A removable lid closes a 192 × 114 mm opening in the top of a track trolley's beam, keeps out rain and dust, and also holds the bolt that locks a sprung slide underneath; 40 a year. From the opening's centre, with x along the beam, six M4 threads lie at x = −100, 0 and 100, y = ±63.5, and foam 1.5 mm thick between lid and beam is held at 1 mm by a shim at each screw. The index bolt has an M10 × 1 body at x = 82, y = −50, and its pin takes 125 N sideways about 16 mm below the lid; an M5 lifting knob goes at x = 48, y = 0, and an M3 plug for leak tests at x = 48, y = −20.

The index bolt sets the thickness. Its pin tries to tip it in its thread with 125 × 18.5 = 2.3 N m, measured to the middle of the plate. A 5 mm plate gives M10 × 1 five full turns; a 3 mm plate would give three. The same 5 mm hides the M4 countersunk heads with 2.8 mm of metal left under them, and stays flat between screws up to 127 mm apart, so the foam is squeezed evenly.

At 218 × 140 mm the lid overlaps the opening by 13 mm all round, enough for foam on both sides of the screws.

It is a flat piece of 6061 cut by laser, then drilled, countersunk and tapped in a jig, and powder coated. A folded rim would add stiffness that isn't needed, and a bending operation. Bolt, knob and test plug all thread directly into the plate, so no loose nuts lie under it when it is lifted off. The six shims do lie loose, in holes in the foam: keep them out of the opening, and see that all six are in place before the lid goes back on.

The part in CadQuery (millimetres):

```python
"""Gauge lid."""

import cadquery as cq

CLEAR = {3: 3.4, 4: 4.5, 5: 5.5, 6: 6.6, 8: 9}
SINK = 2.24  # head of an ISO 10642 screw, in diameters
LID_TEST_PORT = (-290, -20)
LATCH_X = -256
LATCH_Y = -50
LID_X = -338
LID_L = 218
LID_W = 140
LID_T = 5
LID_KNOB_X = -290
LID_SCREW_X, LID_SCREW_Y = (-100, 0, 100), 63.5
LID_SCREWS = [(x, s * LID_SCREW_Y) for x in LID_SCREW_X for s in (-1, 1)]


lid = (
    cq.Workplane("XY")
    .box(LID_L, LID_W, LID_T, centered=(True, True, False))
    .edges("|Z")
    .fillet(4)
    .faces(">Z")
    .workplane(origin=(0, 0, LID_T))
    .pushPoints(LID_SCREWS)
    .cskHole(CLEAR[4], SINK * 4, 90)
)
for x, y, d in ((LATCH_X, LATCH_Y, 10), (LID_KNOB_X, 0, 5), (*LID_TEST_PORT, 3)):  # plunger, M10 x 1; lifting knob; test port
    lid = lid.pushPoints([(x - LID_X, y)]).hole(d)

result = lid
```
